A hinged lid must keep rain and blows (IK10) off a street charging socket at -25 to +40 °C, and fold right back onto the panel so that nobody can lever it off. From the socket's axis and the panel's face, a 122 mm bezel stands 5 mm out and the socket's rim, 52 to 58 mm across, flat on top, 6 mm; a 4 mm hinge pin lies 46 mm below and 10 mm out, between lugs 26.6 mm apart, with a closing spring round it, 6.6 mm across and 20 mm long, of 0.9 mm wire, whose left end runs straight back into the bezel, 9.5 mm left of the middle and 2.85 mm above the pin's axis, and whose right end stands 3.2 mm outward from the pin's level to push the lid; and a magnet in the bezel's face, 37.5 mm above the axis, pulls on a 6 x 4 mm one in the lid. A rubber lip in the lid must seal on the bezel at 32.5 mm radius, and screw heads on a 53 mm square, 8.4 mm out, are to be hidden; make 3,000 a year.

Folding flat decides the height. The hinge lies 10 mm out, so a half turn puts anything at height h at 20 - h. The dome's top is at 18.5 mm and comes to rest on the panel at about 182°. At 90° the lid would stand out 102 mm, a long lever for a hip.

It is 92 mm across, which covers the screws, and its roof clears their heads by about 2 mm. I mould it in polycarbonate, for blows, with 2.5 mm walls and a shallow dome that stiffens the middle.

Inside, a ring-shaped rib of 28 mm radius carries the seal and shuts on the socket's rim, so the rim and not the lip takes a push from outside. The edge stays 0.5 mm off the bezel.

A boss holds the magnet 1 mm from its partner. The 26 mm knuckle takes the spring in a pocket and turns on a 4.2 mm bore. Whole, the pocket's outer wall, 3.5 to 4.5 mm from the pin's axis, would strike the leg that runs into the bezel at about 122°, 60° too soon and with the lid still some 90 mm out. So the knuckle has a slot for that leg: 2 mm wide, 9.5 mm left of the middle, straight through from front to back, and from the knuckle's lower edge up to 1.5 mm below the pin's axis. At the top a notch 18 mm wide gives a fingertip a hold.

The part in CadQuery (millimetres):

```python
"""Socket cover."""

import cadquery as cq
from math import asin, degrees, radians, sqrt, tan

DRAFT, SHUT_OFF = 0.6, 5  # degrees: on bosses, tubes and ribs, and where a parting line steps
RIM_Z = 6
BEZEL_H = 5
COVER_D, COVER_FLAT, COVER_Z, COVER_TOP, COVER_WALL = 92, 41.5, 5.5, 13, 2.5
DOME_D, DOME_RISE, DOME_GROOVE = 73, 5.5, (2.4, 0.8)
COVER_RIB_R, COVER_RIB_T = 28, 1.3  # the rib's outside; it shuts on the socket's rim
HINGE_Y, HINGE_Z, HINGE_W, KNUCKLE_W, KNUCKLE_R = -46, 10, 35, 26, 4.5
HINGE_BORE = 4.2
FINGER_NOTCH = (18, 8, 2.5)
CATCH = (0, 37.5)
MAGNET_D = 6
COVER_MAGNET_H = 4
MAGNET_GAP = 1
MAGNET_BOSS_D = 8.4
SPRING_WIRE = 0.9
SPRING_R = 2.85
SPRING_LEGS = (8, 3.2)
SPRING_POCKET = KNUCKLE_W - 2 * COVER_WALL
SPRING_L = 19  # from leg to leg
LEG_SLOT = (2, 1.5)  # its width, and how far below the pin's axis it ends


def lean(length, draft=DRAFT):
    """How far a drafted wall of that length leans."""
    return abs(length) * tan(radians(draft))


def peg(point, d, root, tip):
    """A drafted round peg, for bosses and cored holes: d across at z = tip, wider at z = root."""
    cone = cq.Solid.makeCone(
        d / 2 + lean(tip - root), d / 2, abs(tip - root),
        cq.Vector(*point, root), cq.Vector(0, 0, 1 if tip > root else -1),
    )
    return cq.Workplane(obj=cone)


def flatted(d, flat, z=0):
    """A circle with a flat at y = flat (below the middle), at height z."""
    x = sqrt(d ** 2 / 4 - flat ** 2)
    return (
        cq.Workplane("XY", origin=(0, 0, z))
        .moveTo(x, flat)
        .threePointArc((0, d / 2), (-x, flat))
        .close()
        .val()
    )


def cover_shell(wall):
    """The cover's outside, or with a wall the room inside it."""
    ball = (DOME_D ** 2 / 4 + DOME_RISE ** 2) / (2 * DOME_RISE)
    top = COVER_TOP - wall
    middle, r = COVER_TOP + DOME_RISE - ball, ball - wall
    # the dome reaches a little way down into the skirt
    dome = (
        cq.Workplane("XY", origin=(0, 0, middle))
        .sphere(r, angle1=degrees(asin((top - 0.5 - middle) / r)))
    )
    outlines = [
        flatted(COVER_D - 2 * inset, inset - COVER_FLAT, z)
        for inset, z in ((wall, COVER_Z), (wall + 0.3, top))
    ]
    skirt = cq.Workplane(obj=cq.Solid.makeLoft(outlines, True)).faces(">Z").edges().fillet(3 - wall)
    return skirt.union(dome)


hinge = cq.Workplane("YZ", origin=(0, HINGE_Y, HINGE_Z))
coil, leg, catch = SPRING_R + SPRING_WIRE / 2, SPRING_LEGS[1], BEZEL_H + MAGNET_GAP

room = cover_shell(COVER_WALL)

# the rib that carries the seal, rooted in the dome's wall
rib_h = COVER_TOP + 1 - RIM_Z
rib_inside = COVER_RIB_R - COVER_RIB_T
seal_rib = cq.Workplane(
    obj=cq.Solid.makeCone(COVER_RIB_R, COVER_RIB_R + lean(rib_h), rib_h, cq.Vector(0, 0, RIM_Z))
).cut(
    cq.Workplane(
        obj=cq.Solid.makeCone(rib_inside, rib_inside - lean(rib_h), rib_h, cq.Vector(0, 0, RIM_Z))
    )
)

# the magnet's boss, rooted in the wall below the groove
magnet_boss = peg(CATCH, MAGNET_BOSS_D, COVER_TOP - 1, catch)

# the knuckle's ends are drafted both ways from the pin
half, end = KNUCKLE_W / 2, KNUCKLE_W / 2 - lean(HINGE_Z)
knuckle_ends = (
    cq.Workplane("XZ")
    .polyline([
        (-end, 0), (end, 0), (half, HINGE_Z),
        (end, 2 * HINGE_Z), (-end, 2 * HINGE_Z), (-half, HINGE_Z),
    ])
    .close()
    .extrude(COVER_D)
)
knuckle = (
    hinge.moveTo(0, -KNUCKLE_R)
    .lineTo(KNUCKLE_R + 2, -KNUCKLE_R)
    .lineTo(KNUCKLE_R + 2, 1)
    .lineTo(KNUCKLE_R, KNUCKLE_R)
    .lineTo(0, KNUCKLE_R)
    .threePointArc((-KNUCKLE_R, 0), (0, -KNUCKLE_R))
    .close()
    .extrude(KNUCKLE_W, both=True)
    .intersect(knuckle_ends)
)

# the groove round the dome
groove_w, groove_h = DOME_GROOVE
groove_r = (DOME_D + groove_w) / 2 + 0.2
groove_floor = groove_w / 2 - groove_h / tan(radians(60))
groove = (
    cq.Workplane("XZ")
    .polyline([
        (groove_r - groove_w / 2, COVER_TOP),
        (groove_r + groove_w / 2, COVER_TOP),
        (groove_r + groove_floor, COVER_TOP - groove_h),
        (groove_r - groove_floor, COVER_TOP - groove_h),
    ])
    .close()
    .revolve(360, (0, 0, 0), (0, 1, 0))
)

# the spring's pocket; its leg bears on the upper wall
pocket_r, pocket_h = leg + 0.3, HINGE_Z + leg + 1
pocket_width = (
    cq.Workplane("XY", origin=(0, HINGE_Y, 0))
    .rect(SPRING_POCKET + 2 * lean(pocket_h), 20)
    .extrude(pocket_h, taper=DRAFT)
)
pocket = (
    cq.Workplane("YZ", origin=(0, HINGE_Y, HINGE_Z))
    .moveTo(-KNUCKLE_R - 1, -KNUCKLE_R - 1)
    .lineTo(coil + 0.5, -KNUCKLE_R - 1)
    .lineTo(coil + 0.3, 1)
    .lineTo(coil, leg - 1)
    .lineTo(coil, pocket_r)
    .lineTo(0, pocket_r)
    .threePointArc((-pocket_r / sqrt(2), pocket_r / sqrt(2)), (-pocket_r, 0))
    .lineTo(-KNUCKLE_R - 1, 0)
    .close()
    .extrude(KNUCKLE_W / 2, both=True)
    .intersect(pocket_width)
)

# the slot that lets the spring's fixed leg through the pocket's outer wall as the lid folds back
slot_w, slot_top = LEG_SLOT
slot_l, slot_h = KNUCKLE_R + 1 - slot_top, pocket_h + 1
leg_slot = (
    cq.Workplane("XY", origin=(-SPRING_L / 2, HINGE_Y - slot_top - slot_l / 2, 0))
    .rect(slot_w + 2 * lean(slot_h), slot_l + 2 * lean(slot_h))
    .extrude(slot_h, taper=DRAFT)
)

bore = (
    cq.Workplane("YZ", origin=(0, HINGE_Y, HINGE_Z))
    .circle(HINGE_BORE / 2)
    .extrude(HINGE_W / 2, both=True)
)

finger_notch = (
    cq.Workplane("XY", origin=(0, COVER_D / 2, COVER_Z))
    .rect(*FINGER_NOTCH[:2])
    .extrude(FINGER_NOTCH[2], taper=SHUT_OFF)
)

cover = (
    cover_shell(0)
    .cut(groove)
    .union(knuckle)
    .cut(room)
    .union(seal_rib)
    .union(magnet_boss)
    .cut(peg(CATCH, MAGNET_D + 0.1, catch, catch + COVER_MAGNET_H))
    .cut(pocket)
    .cut(leg_slot)
    .cut(bore)
    .cut(finger_notch)
)

result = cover
```
